The left end of a busway switch plug's box needs a wall that also seats the hinged cover and holds it shut while the switch is ON. Measured in mm from the cover's front centre (x right, y back, z up), the box offers end faces at x −136, from z 60.5 to 82.5 above and below, with 5.4 mm holes at y 130, z ±70; the shut cover's inside face is at y 1.5, and a latch, fixed to this wall's inside at y 130 to 145, passes the cover at x −127, z 0, where it is 14 mm wide. A sector on the handle's drive, its front at y 8, stays right of x −113.8 at OFF but reaches x −124 at ON, just above z 8, where a 200 N stick pull leaning 15 degrees forward puts about 55 N on whatever catches it; 3,000 a year, indoors.

Closing the box, seating the cover and catching the drive can all be done by one folded piece: 1.5 mm DC01 steel, turret-punched and powder-coated.

A tab folded inward from the front edge does the last two jobs. Its front face lies at y 1.5, so the cover lands on it. It ends at x −115.5: the sector clears it by 1.7 mm at OFF, and at ON reaches up to 8 mm past its edge, behind it. It starts at z 8, 1 mm above the latch, and is 50 mm high. If 25 mm of its root carries the pull, the stress is 55 x 11 / (25 x 1.5² / 6) = 65 MPa, which this steel bears.

Two 5 mm pegs, half-sheared 0.6 mm inward, drop into the box's holes and locate the wall for spot welding without a fixture. The wall is 162 mm high, and its back edge carries a 13.5 mm outward flange.

CAD program (CadQuery, mm):

```python
"""Left wall. Its outer face is at x = 0, which is x -137.5 from the cover's centre; y and z are the brief's."""

import cadquery as cq

T = 1.5                                     # sheet, and its inside bend radius
DEPTH = 155
LIP = 16
END_HEIGHT, END_FLANGE, END_FRONT = 162, 13.5, 5.5
PEG_D, PEG_Y, PEG_Z, SHEAR = 5, 130, 70, 0.6
CATCH_Z, CATCH_REACH = (8, 58), 22          # interlock tab


def half_shear(body, points, d, t=T, h=SHEAR):
    """A disc pushed part of the way into the sheet, from a plane on its surface."""
    peg = cq.Workplane("YZ").pushPoints(points).circle(d / 2).extrude(t + h)
    recess = cq.Workplane("YZ").pushPoints(points).circle(d / 2).extrude(h)
    return body.union(peg).cut(recess)


wall = (
    cq.Workplane("XY")
    .moveTo(0, END_FRONT)
    .lineTo(T, END_FRONT)
    .lineTo(T, DEPTH - 2 * T)
    .tangentArcPoint((-T, DEPTH), relative=False)
    .lineTo(-END_FLANGE, DEPTH)
    .lineTo(-END_FLANGE, DEPTH - T)
    .lineTo(-T, DEPTH - T)
    .tangentArcPoint((0, DEPTH - 2 * T), relative=False)
    .close()
    .extrude(END_HEIGHT / 2, both=True)
)

# seats the cover, and catches the drive's sector at ON
catch = (
    cq.Workplane("XY", origin=(0, 0, CATCH_Z[0]))
    .moveTo(T, LIP)
    .lineTo(0, LIP)
    .lineTo(0, 3 * T)
    .tangentArcPoint((2 * T, T), relative=False)
    .lineTo(CATCH_REACH, T)
    .lineTo(CATCH_REACH, 2 * T)
    .lineTo(2 * T, 2 * T)
    .tangentArcPoint((T, 3 * T), relative=False)
    .close()
    .extrude(CATCH_Z[1] - CATCH_Z[0])
)

wall = wall.union(catch)
wall = half_shear(wall, [(PEG_Y, PEG_Z), (PEG_Y, -PEG_Z)], PEG_D)

result = wall
```
